The palm of a pneumatic hand opens and shuts as a chain of frames, and this is the repeating one: 15 a year. Radii are from the palm's centre, heights from mid-palm.

- Upright 5 mm hinge pins at 68 mm radius, 60° apart, join it to a frame at each end. Each joint opens 8° from shut and needs a stop both ways.
- At the near end the neighbour's fork leaves a space from −13 to 6 mm. The neighbour's lap reaches 13 mm under this frame, below −13 mm and from 47 to 57.5 mm radius, and has a slot for a 4 mm keeper pin. At the far end the neighbour's tongue spans −12.75 to 5.5 mm.
- Midway, at 60 mm radius, hangs a finger. Its plug is 19 mm round and 17 mm across flats, with its top 11 mm below middle, and takes an M4 screw from above, at 55.3 mm radius.
- An air muscle, 12.2 mm across before it swells, runs through at 57 mm radius, 4 mm above middle. It must lift out upward and pulls with up to 330 N.
- A spring leaf, 26 × 0.6 mm, wraps the outside from −15 to 11 mm, with its outer face at 73.5 mm radius.

A curved muscle presses inward with its pull divided by the radius of the wall that it bears on. The inner wall's face is at 50 mm, so each millimetre of it takes 330 / 50 = 6.6 N. That decides the section. The inner wall is 3.5 mm thick. As a plain cantilever loaded 7 mm up, it would see 6.6 × 7 × 6 / 3.5² = 23 MPa across the printed layers, more than I trust PETG with.

Two things relieve it. Coves of 7 mm radius rise to the height of the muscle's centre. At the near end the floor stands back 0.4 mm, so that when the palm shuts the inner walls meet first and prop each other. That contact is also the closing stop.

The near end has a tongue and a hole for a 4 mm keeper pin. The far end has a fork and a lap with the slot that ends the next pin's travel at 8°. The socket's flats stop the finger from turning, and a steel sleeve takes its screw's preload. The channel is open on top, so the muscle lifts out.

CAD program (CadQuery, mm):

```python
"""Palm link, drawn where it lies in the hand: the palm's centre is at x = -106, y = -60, and z = 0 is mid-palm."""

import math
import cadquery as cq

WASHER = {4: (4.3, 9, 0.8)}
SLEEVE_D, SLEEVE_L = 6, 4  # a steel sleeve takes the preload wherever an M4 screw passes through plastic
LEAD_IN = 0.5
PRESS = 0.03
PIN_D = 4
PALM_H = 46
PALM_R, LINK_ANGLE = 60, 60
FINGER_ANGLES = [122 + a for a in (-134, -LINK_ANGLE, 0, LINK_ANGLE, 134)]  # round the curl, evenly to each side of the middle finger
FINGERS = len(FINGER_ANGLES)
WRIST_GAP = 19.5
WRIST_CUFF = 10
WRIST_RIBS = 17
RIB_STRAIGHT = 4.5
WRIST_L = WRIST_GAP + WRIST_CUFF + WRIST_RIBS * RIB_STRAIGHT
FRAME_W = 27
FRAME_BOTTOM = -20
FRAME_TOP = 13
FRAME_FLOOR = -3
CHANNEL_X = (-10, 5)
COVE_R = 7  # coves brace the channel's walls: the muscle bears on the inner, and the knuckles stand on the outer
PRINT_PLAY = 0.3
SPINE_T = 0.6
SPINE_Z = (-15, 11)
KNUCKLE_ANGLES = [FINGER_ANGLES[1] + (k - 0.5) * LINK_ANGLE for k in range(FINGERS - 1)]
KNUCKLE_OPENS, KNUCKLE_AT, KNUCKLE_R, KNUCKLE_GAP, KNUCKLE_PIN, KNUCKLE_PLAY = 8, 8, 4.8, 0.4, (5, 32), 0.1
FORK_Z, KNUCKLE_Z = (-13, 6), (-12.75, 5.5)
LAP_X = (-21, -10.5)
LAP_L = 13
LAP_CORNER = 3
KEEPER_AT = (-15.5, 5.5)
SLOT_FLOOR = -18.75
ROOT_Z = -34
PLUG_D = 19
PLUG_AF = 17
PLUG_H = 23
THIN_AT = 4.7


def along(angle):
    """The section of the palm at that angle of its curl: x outward, y onward, z up."""
    return cq.Location((-WRIST_L, -PALM_R, 0), (0, 0, 1), 90 + angle) * cq.Location((PALM_R, 0, 0))


def across(angle):
    """The upright plane across the palm: x outward, y up."""
    return cq.Plane(along(angle) * cq.Location((0, 0, 0), (1, 0, 0), 90))


SOCKETS = [along(a) for a in FINGER_ANGLES]
KNUCKLES = [along(a) * cq.Location((KNUCKLE_AT, 0, 0)) for a in KNUCKLE_ANGLES]


def sleeve_holes(body, seat, washer_d):
    """Cuts the hole for a screw's sleeve under the seat, and the room for its washer and head over it."""
    body = body.cut(seat.circle((SLEEVE_D + PRINT_PLAY) / 2).extrude(-SLEEVE_L))
    return body.cut(seat.circle(washer_d / 2 + PRINT_PLAY).extrude(PALM_H))


def knuckle(body, place, own, room, bore):
    """Builds one frame's knuckles at its own heights, and cuts the room for its neighbour's."""
    pin = cq.Workplane(cq.Plane(place))
    r = KNUCKLE_R + KNUCKLE_GAP
    for low, high in room:
        clearance = (
            pin.workplane(offset=low)
            .moveTo(FRAME_W, -r)
            .lineTo(FRAME_W, r)
            .lineTo(0, r)
            .threePointArc((-r, 0), (0, -r))
            .close()
            .extrude(high - low)
        )
        body = body.cut(clearance)
    for low, high in own:
        body = body.union(pin.workplane(offset=low).circle(KNUCKLE_R).extrude(high - low))
    return body.cut(pin.circle(bore / 2).extrude(PALM_H, both=True))


def fork_end(body, place):
    """A frame's far end: the fork that holds the pin, and the lap with the keeper's slot."""
    body = knuckle(body, place, [(FRAME_BOTTOM, FORK_Z[0]), (FORK_Z[1], FRAME_TOP)], [FORK_Z], KNUCKLE_PIN[0] - PRESS)
    pin = cq.Workplane(cq.Plane(place))
    lap = (
        pin.workplane(offset=FRAME_BOTTOM)
        .moveTo(LAP_X[0], 0)
        .lineTo(LAP_X[0], LAP_L - LAP_CORNER)
        .tangentArcPoint((LAP_CORNER, LAP_CORNER))
        .lineTo(LAP_X[1] - LAP_CORNER, LAP_L)
        .tangentArcPoint((LAP_CORNER, -LAP_CORNER))
        .lineTo(LAP_X[1], 0)
        .close()
        .extrude(FORK_Z[0] - FRAME_BOTTOM)
    )
    radius, at = math.hypot(*KEEPER_AT), math.atan2(*KEEPER_AT[::-1])
    short = PRINT_PLAY / radius
    end = at + short - math.radians(KNUCKLE_OPENS)
    middle = (at + end) / 2
    inner, outer = radius - PIN_D / 2 - PRINT_PLAY, radius + PIN_D / 2 + PRINT_PLAY

    def polar(r, angle):
        return (r * math.cos(angle), r * math.sin(angle))

    slot = (
        pin.workplane(offset=SLOT_FLOOR)
        .moveTo(*polar(inner, at))
        .threePointArc(polar(inner, middle), polar(inner, end))
        .tangentArcPoint(polar(outer, end), relative=False)
        .threePointArc(polar(outer, middle), polar(outer, at))
        .tangentArcPoint(polar(inner, at), relative=False)
        .close()
        .extrude(FORK_Z[0] - SLOT_FLOOR)
    )
    return body.union(lap).cut(slot)


def tongue_end(body, place):
    """A frame's near end: the tongue that turns on the pin, the room for the lap, and the keeper's hole. Its floor stands back, so that the inner walls meet and prop each other."""
    pin = cq.Workplane(cq.Plane(place))
    back = KNUCKLE_AT - CHANNEL_X[0]
    body = body.cut(pin.center(-back / 2, 0).rect(back, 2 * KNUCKLE_GAP).extrude(PALM_H / 2, both=True))
    body = knuckle(body, place, [KNUCKLE_Z], [(FRAME_BOTTOM, KNUCKLE_Z[0]), (KNUCKLE_Z[1], FRAME_TOP)], KNUCKLE_PIN[0] + KNUCKLE_PLAY)
    lap_room = (
        pin.workplane(offset=FORK_Z[0] + LEAD_IN)
        .center(LAP_X[1] + KNUCKLE_GAP - FRAME_W / 2, 0)
        .rect(FRAME_W, 2 * (LAP_L + KNUCKLE_GAP))
        .extrude(-PALM_H)
    )
    keeper = pin.moveTo(*KEEPER_AT).circle((PIN_D - PRESS) / 2).extrude(PALM_H, both=True)
    return body.cut(lap_room).cut(keeper)


def frame_body(start, end, finger):
    """A length of the channel for the palm's muscle, with the leaf's bed outside it and one finger's socket under it."""
    bed_x, bed_z = FRAME_W / 2 - SPINE_T, SPINE_Z[0] - LEAD_IN
    frame = (
        cq.Workplane(across(start))
        .moveTo(-FRAME_W / 2, FRAME_BOTTOM)
        .lineTo(FRAME_W / 2, FRAME_BOTTOM)
        .lineTo(FRAME_W / 2, bed_z)
        .lineTo(bed_x, bed_z)
        .lineTo(bed_x, FRAME_TOP)
        .lineTo(CHANNEL_X[1], FRAME_TOP)
        .lineTo(CHANNEL_X[1], FRAME_FLOOR + COVE_R)
        .tangentArcPoint((-COVE_R, -COVE_R))
        .lineTo(CHANNEL_X[0] + COVE_R, FRAME_FLOOR)
        .tangentArcPoint((-COVE_R, COVE_R))
        .lineTo(CHANNEL_X[0], FRAME_TOP)
        .lineTo(-FRAME_W / 2, FRAME_TOP)
        .close()
        .revolve(end - start, (-PALM_R, 0, 0), (-PALM_R, 1, 0))
    )
    socket = cq.Workplane(cq.Plane(SOCKETS[finger]))
    foot = socket.workplane(offset=FRAME_BOTTOM)
    depth = ROOT_Z + PLUG_H - FRAME_BOTTOM
    plug = (
        foot.circle((PLUG_D + PRINT_PLAY) / 2)
        .extrude(depth)
        .intersect(foot.rect(PLUG_AF + PRINT_PLAY, FRAME_W).extrude(depth))
    )
    seat = socket.workplane(offset=ROOT_Z + PLUG_H + SLEEVE_L).center(-THIN_AT, 0)
    return sleeve_holes(frame.cut(plug), seat, WASHER[4][1])


link = frame_body(KNUCKLE_ANGLES[0], KNUCKLE_ANGLES[1], 1)
link = tongue_end(link, KNUCKLES[0])
link = fork_end(link, KNUCKLES[1])

result = link
```
